This bracket joins the ankle servo of a small walking robot to the right foot's sole. Origin on the ankle's roll axis, midway between the servo's screw faces; x to the robot's left, y backward, z up, mm.
- The servo lies flat: x -30 to 10, z ±10. Its screw faces are at y ±19.25.
- A fixed collar of 13 stands on the axis in front, and a hub of 9 turns behind.
- M2 threads as (x, z). Front: (-20, ±7), (-27, 0), (-8, ±7.5). Rear: (-12, ±7.5), (-27, ±7.5).
- The sole's upper face is at z -13. Its four M2 screws come up from below at x -24 and 4, y ±11, and end 2.5 above that face. The servo is fitted afterwards.
- The ankle's fork turns outside y ±22.7, but the tips of its screws (M2 in front, 1.8 mm tapping screws behind), 7 from the axis, reach in to ±21.95.
- The servo can stall at 1.67 N m about the axis.
- 500 a year.

A channel under the servo answers this: a floor on the sole and a wall against each screw face. It is laser cut from 1.2 mm 5052-H32 with two bends.

The servo covers the sole's screws, so their nuts must be captive. Self-clinching nuts in the floor stand 1.6 mm high, and the floor leaves 1.8 mm under the servo for them.

The rear wall takes most of the torque. From x -9.3 outward it is as tall as the servo and takes four screws; at stall each would see 1670/(4 x 10.6) = 39 N if they worked alone. The front wall ends at z -4.3, just above the lower screw row, and takes two more. Both walls give way to the collar and hub with a 14 mm cut.

Outside, the walls are at y ±20.65; with 1.6 mm screw heads they pass the fork by about 0.5 mm. The tips of the fork's screws reach lower than the heads' tops, but sweep only to 8 mm from the axis; the nearest head, at (-8, -7.5), begins at 11 - 2 = 9 mm. The holes beside the bends and those for the nuts are drilled after bending.

The model, in build123d:

```python
"""Right foot holder."""

import math
from build123d import *

SHEET = 1.2  # the inside bend radius is one thickness
M2_CLEAR = 2.4
FORK_PLAY = 0.4  # between a servo and the two cheeks that are screwed to it; it takes up the bends' scatter and the coat
CLINCH_HOLE = 3.6
SERVO_L, SERVO_W, SERVO_NEAR = 40, 20, 10
SERVO_FAR = SERVO_L - SERVO_NEAR
PAD = 19.25  # from the middle of the case to each screw face
COLLAR_D = 13
DRIVEN_HOLES, COLLAR_SIDE_HOLES = [(20, -7), (20, 7), (27, 0)], [(8, -7.5), (8, 7.5)]
IDLER_HOLES = [(12, -7.5), (12, 7.5), (27, -7.5), (27, 7.5)]
CASE_SCREWS = [(-7.5, -7.5), (-7.5, 7.5)]
CLASP = PAD + FORK_PLAY / 2 + SHEET
HOLDER_END = 9.3
SOLE_SCREWS = [(x, y) for x in (-14, 14) for y in (-11, 11)]
FOOT_FLOOR, FOOT_RIM, FOOT_ENDS = -13, -4.3, (-11, 31)  # the sole's nuts stand between floor and servo
FOOT_HEEL = (HOLDER_END, SERVO_W / 2)  # from here outward the rear flange is as tall as the servo, and takes four screws
SERVO_MID = SERVO_FAR - SERVO_L / 2
COLLAR_HOLE = COLLAR_D + 1


def outline(corners):
    """A polygon of (u, v) or (u, v, corner radius)."""
    area = sum(a[0] * b[1] - a[1] * b[0] for a, b in zip(corners, [*corners[1:], corners[0]]))
    with BuildSketch() as shape:
        Polygon(*[c[:2] for c in (corners if area > 0 else corners[::-1])], align=None)
        for corner in corners:
            if len(corner) > 2 and corner[2]:
                fillet(shape.vertices().sort_by_distance((*corner[:2], 0))[0], corner[2])
    return shape.sketch


def bent(points, t=SHEET):
    """Section of a sheet whose outer skin follows the points, bent one way with an inside radius of t."""
    skin = [Vector(*p) for p in points]
    ways = [(b - a).normalized() for a, b in zip(skin, skin[1:])]
    inward = [Vector(0, 0, math.copysign(1, ways[0].cross(ways[1]).Z)).cross(w) for w in ways]
    inner = [p + (a + b) * (t / (1 + a.dot(b))) for p, a, b in zip(skin, [inward[0], *inward], [*inward, inward[-1]])]
    radii = [0, *[t] * (len(skin) - 2), 0]
    return outline([*[(p.X, p.Y, 2 * r) for p, r in zip(skin, radii)], *[(p.X, p.Y, r) for p, r in zip(inner[::-1], radii)]])


def circles(centres, d):
    with BuildSketch() as shape:
        with Locations(*centres):
            Circle(d / 2)
    return shape.sketch


FOOT_DRIVEN, FOOT_SPARE = ([p for p in holes if p[1] < 0] for holes in (DRIVEN_HOLES + COLLAR_SIDE_HOLES, IDLER_HOLES + CASE_SCREWS))


def make_foot_holder():
    """Of the left foot."""
    with BuildPart() as holder:
        with BuildSketch(Plane.YZ.offset(FOOT_ENDS[0])):
            add(bent([(-CLASP, FOOT_RIM), (-CLASP, FOOT_FLOOR), (CLASP, FOOT_FLOOR), (CLASP, FOOT_HEEL[1])]))
        extrude(amount=FOOT_ENDS[1] - FOOT_ENDS[0])
        with BuildSketch(Plane.XZ):
            add(outline([(FOOT_ENDS[0], FOOT_RIM), (FOOT_HEEL[0], FOOT_RIM, 1), (FOOT_HEEL[0], SERVO_W), (FOOT_ENDS[0], SERVO_W)]))
        extrude(amount=-CLASP, mode=Mode.SUBTRACT)
        fillet([e for e in holder.edges().filter_by(Axis.Y) if e.center().Z > 0 or (e.center().Z > FOOT_RIM - 0.01 and abs(e.center().X - SERVO_MID) > SERVO_L / 2)], 1.5)
        for amount, holes in ((CLASP, FOOT_DRIVEN + FOOT_SPARE), (-CLASP, IDLER_HOLES)):
            with BuildSketch(Plane.XZ):
                Circle(COLLAR_HOLE / 2)
                add(circles(holes, M2_CLEAR))
            extrude(amount=amount, mode=Mode.SUBTRACT)
        with BuildSketch():
            add(circles([(SERVO_MID + x, y) for x, y in SOLE_SCREWS], CLINCH_HOLE))
        extrude(amount=FOOT_FLOOR, mode=Mode.SUBTRACT)
    return holder.part


with BuildPart() as holder:
    mirror(make_foot_holder(), about=Plane.YZ)

result = holder.part
```
